Base of a robot's floor column in a warehouse; 3,000 a year.

Requirements, with the column's axis as datum:
- Carry a steel column tube, 190 mm outside and 180 mm inside, standing upright on the plate.
- Take four M16 floor anchors on a 280 mm square.
- Stay within 400 × 400 mm, as people walk and push trolleys beside it.
- Bear 800 N of weight and an overturning moment of 720 N m from any side. The arm reaches 1.3 m, so the plate must give less than 0.1 mm at an anchor.
- Indoor hall, wet-mopped floor; fitters handle the plate by its upper edges.

Stiffness decides the thickness. With the moment along a diagonal, one anchor pulls with 720 N m / 0.396 m = 1,818 N, 103 mm outside the tube. The plate is 291 mm wide at the tube and narrows toward the corner. At 15 mm thick it bends by 0.05 mm with 17 MPa; at 10 mm it would bend by 0.16 mm and miss the limit.

The plate is S235, since it is welded to a steel tube. A laser cuts the outline and holes in one go, with no tool to pay for. It is 340 mm square, which leaves 21 mm of steel outside each 18 mm anchor hole. The corners are rounded by 30 mm for passing feet and wheels.

There is a 120 mm hole in the middle, well inside the tube. The upper outer edges and anchor holes have a 0.5 mm chamfer for the fitters' hands. Powder coating follows welding, so that it covers the seam as well.

The model, in build123d:

```python
"""Floor plate."""

from build123d import *

FLOOR_HOLE = 120
FLOOR_PLATE, FLOOR_SIDE, FLOOR_EDGE, ANCHOR_PITCH, ANCHOR_HOLE = 15, 340, 0.5, 280, 18


def bore(places, d, depth):
    """Cuts a hole at each place, down that place's z axis."""
    with Locations(*places):
        Cylinder(d / 2, depth, align=BELOW, mode=Mode.SUBTRACT)


BELOW = (Align.CENTER, Align.CENTER, Align.MAX)

with BuildPart() as plate:
    with BuildSketch():
        RectangleRounded(FLOOR_SIDE, FLOOR_SIDE, 30)
        with GridLocations(ANCHOR_PITCH, ANCHOR_PITCH, 2, 2):
            Circle(ANCHOR_HOLE / 2, mode=Mode.SUBTRACT)
    extrude(amount=FLOOR_PLATE)
    chamfer(plate.edges().group_by(Axis.Z)[-1], FLOOR_EDGE)
    bore([(0, 0, FLOOR_PLATE)], FLOOR_HOLE, FLOOR_PLATE)

result = plate.part
```
